Please design the nail of a prosthetic middle finger. It covers the cord knots in the fingertip, must come off for service without a screw, and should catch the edge of a coin.

The datum lies on the bed, 0.2 mm inside the middle of its root edge. The bed is flat, 9.9 mm wide with 2.7 mm corners, and open at the fingertip 14 mm away. At the root it lies 2.7 mm under the skin, and toward the tip it sinks toward the palm at 9° to the finger's length. Under the skin at the root is a groove 4.4 mm wide, running to 1.1 mm behind the datum and reaching 1.1 mm above the bed. Ten millimetres from the datum toward the tip, a 4.2 mm hole in the bed holds a 4 × 2 mm magnet whose face lies 1 mm down. The outside continues the finger's skin.

The load is light prying at the free edge, in sweat and rain. One hundred a year.

With no screw allowed, the nail hooks in at one end and is held by a magnet at the other.

A lip 4 mm wide, 0.9 long and 1 thick slides into the groove at the root. Near the tip, a 4.2 mm pocket, 1 mm deep, takes a second 4 × 2 mm magnet, bonded in with its poles set to attract the one in the bed. Half of that magnet stands out of the underside and enters the hole in the bed, so it works as a peg against sideways push as well as a catch. Nearly 2 mm of nylon remains over its middle.

The body is 9.5 mm wide, which leaves 0.2 mm a side. Its top is the finger's own skin moved 0.8 mm toward the tip, so the free edge stands proud enough to get under a coin.

A hundred a year of this curved shape would not repay a mould, so it is powder printed in PA12 like the finger around it.

The model, in FreeCAD:

```python
"""Middle nail, in the finger's frame: the origin lies on the knuckle pin, Z runs to the tip and Y to the back.

The brief's datum is the origin of nail_place, at (2.75, 5.01, 74).
"""

import math
import FreeCAD as App
import Part
from FreeCAD import Vector

ROWS = (  # z, x0, x1, y0, y1 and the oval's exponent; the last row is the finger's tip
    (-22, -7, 7, -6, 14, 2.2), (-8, -9, 9, -8, 15, 2.3), (0, -9, 8.5, -8, 13.5, 2.3), (11, -8.5, 7.5, -7.5, 11, 2.3), (23, -8, 8.5, -7.5, 10.5, 2.3),
    (34, -7, 10, -7, 10.5, 2.3), (46, -6.5, 11, -6.5, 9.5, 2.3), (62, -5.5, 11, -6, 9, 2.3), (76, -5.5, 11, -6, 7.5, 2.2), (88, -4.5, 10, -5, 6.5, 2.1))
DOME, APEX = 10, 0.68  # length of a fingertip's rounding; its apex lies this far toward the back
TONGUE = 8  # of the knuckle's hinge
NAIL = (9.5, 14)  # width, length
NAIL_THICK = 2.7
NAIL_TILT = 9
NAIL_CORNER = 2.5
NAIL_PROUD = 0.8  # past the fingertip
NAIL_LIP = (4, 0.9, 1)  # hooks under the skin at the nail's root: width, length, height
MAGNET = (4, 2)
MAGNET_FROM_TIP = 4
MAGNET_PEG = 1
FIT = 0.2  # the magnet's pocket is this much wider than the magnet


def slopes(rows):
    rates = [[(v - u) / (b[0] - a[0]) for u, v in zip(a, b)] for a, b in zip(rows, rows[1:])]
    inner = [[2 * p * q / (p + q) if p * q > 0 else 0 for p, q in zip(a, b)] for a, b in zip(rates, rates[1:])]
    return [row[0] for row in rows], [rates[0], *inner, rates[-1]]


def size(rows, s):
    """A limb's row at s, on curves that pass through the given rows and never overshoot them."""
    stations, rate = slopes(rows)
    k = min(max(sum(z <= s for z in stations) - 1, 0), len(rows) - 2)
    h = stations[k + 1] - stations[k]
    t = min(max((s - stations[k]) / h, 0), 1)
    return [(1 + 2 * t) * (1 - t) ** 2 * a + t * (1 - t) ** 2 * h * p + t * t * (3 - 2 * t) * b + t * t * (t - 1) * h * q
            for a, b, p, q in zip(rows[k], rows[k + 1], rate[k], rate[k + 1])][1:]


def ring(points):
    curve = Part.BSplineCurve()
    curve.interpolate(Points=points, PeriodicFlag=True, Parameters=[float(k) for k in range(len(points) + 1)])
    return Part.Wire([curve.toShape()])


def oval(z, x0, x1, y0, y1, n, count=16):
    points = []
    for k in range(count):
        c, s = math.sin(math.tau * (k + 0.3) / count), math.cos(math.tau * (k + 0.3) / count)
        r = (abs(c) ** n + abs(s) ** n) ** (-1 / n)
        points.append(Vector((x0 + x1 - (x1 - x0) * r * c) / 2, (y0 + y1 + (y1 - y0) * r * s) / 2, z))
    return ring(points)


def steps(start, end, pitch):
    count = max(round(abs(end - start) / pitch), 1)
    return [start + (end - start) * k / count for k in range(count + 1)]


def digit_skin():
    """A whole finger, in its own frame."""
    neck = ROWS[-1][0] - DOME
    stations = [(z, 1) for z in steps(-TONGUE - 2, neck, 3.5)]
    stations += [(neck + DOME * math.sin(math.radians(a)), math.cos(math.radians(a))) for a in (16, 31, 45, 58, 71, 84)]
    rings = []
    for z, f in stations:
        x0, x1, y0, y1, n = size(ROWS, z)
        x, y = (x0 + x1) / 2, y0 + (y1 - y0) * APEX
        rings.append(oval(z, x + (x0 - x) * f, x + (x1 - x) * f, y + (y0 - y) * f, y + (y1 - y) * f, n))
    return Part.makeLoft(rings, True, False, False, 8)


def nail_place():
    """The root of the nail's bed: Z out of the back, -Y toward the tip."""
    root = ROWS[-1][0] - NAIL[1]
    x0, x1, y0, y1, _ = size(ROWS, root)
    return App.Placement(Vector((x0 + x1) / 2, y1 - NAIL_THICK, root), App.Rotation(Vector(1, 0, 0), NAIL_TILT - 90))


def nail_room():
    width, length = NAIL
    body = Part.makeBox(width, 2 * length, 2 * NAIL_THICK, Vector(-width / 2, -2 * length, 0))
    return body.makeFillet(NAIL_CORNER, [e for e in body.Edges if e.BoundBox.ZLength > NAIL_THICK])


def nail_lip():
    return Part.makeBox(NAIL_LIP[0], NAIL_LIP[1] + 1, NAIL_LIP[2], Vector(-NAIL_LIP[0] / 2, -1, 0))


place = nail_place().toMatrix()
skin = digit_skin().translated(Vector(0, 0, NAIL_PROUD))
# the lip lies wholly within the skin
room = nail_room().fuse(nail_lip()).removeSplitter().transformed(place)
pocket = Part.makeCylinder((MAGNET[0] + FIT) / 2, MAGNET[1], Vector(0, MAGNET_FROM_TIP - NAIL[1], -MAGNET_PEG)).transformed(place)

result = skin.common(room).cut(pocket)
Part.show(result)
```
